A cart's drive axle runs in two equal housings with 140 mm bores. Each leaves 37 mm between its floor and its cover for a spherical roller bearing 33 mm wide, so that one bearing can float. The other must locate the axle, and this part takes up the spare room between the housing's floor and the bearing's outer ring. The floor is open inside 122 mm diameter. The bearing's outer ring has a flat face from 123 to 137 mm, and everything inside that turns. Side force on the wheel can reach 25 kN. The place is greased and sealed, and we need 120 pieces a year.

With a simple ring, one housing casting serves both ends of the axle. The spare room is 37 − 33 = 4 mm. The ring is 3.8 mm long, which leaves 0.2 mm of play so that the cover always seats on the housing and never squeezes the bearing.

Outside it is 139.8 mm, loose enough to drop into the 140 bore. Its own bore is 126 mm, so it touches only the still outer ring. Between 126 and 137 mm it bears on about 2,270 mm², and 25 kN presses it with 11 MPa.

It is turned from C45 tube, parted off and faced to length, since length is the size that counts. The edges at one end are broken by 0.5 mm. Blackening is enough in grease.

The part in CadQuery (millimetres):

```python
"""Locating ring."""

import cadquery as cq

ROLLER_D = 140
ROLLER_FLOAT = 4

result = (
    cq.Workplane("XY")
    .circle(ROLLER_D / 2 - 0.1)
    .circle(63)
    .extrude(ROLLER_FLOAT - 0.2)
    .faces("<Z")
    .edges()
    .chamfer(0.5)
)
```
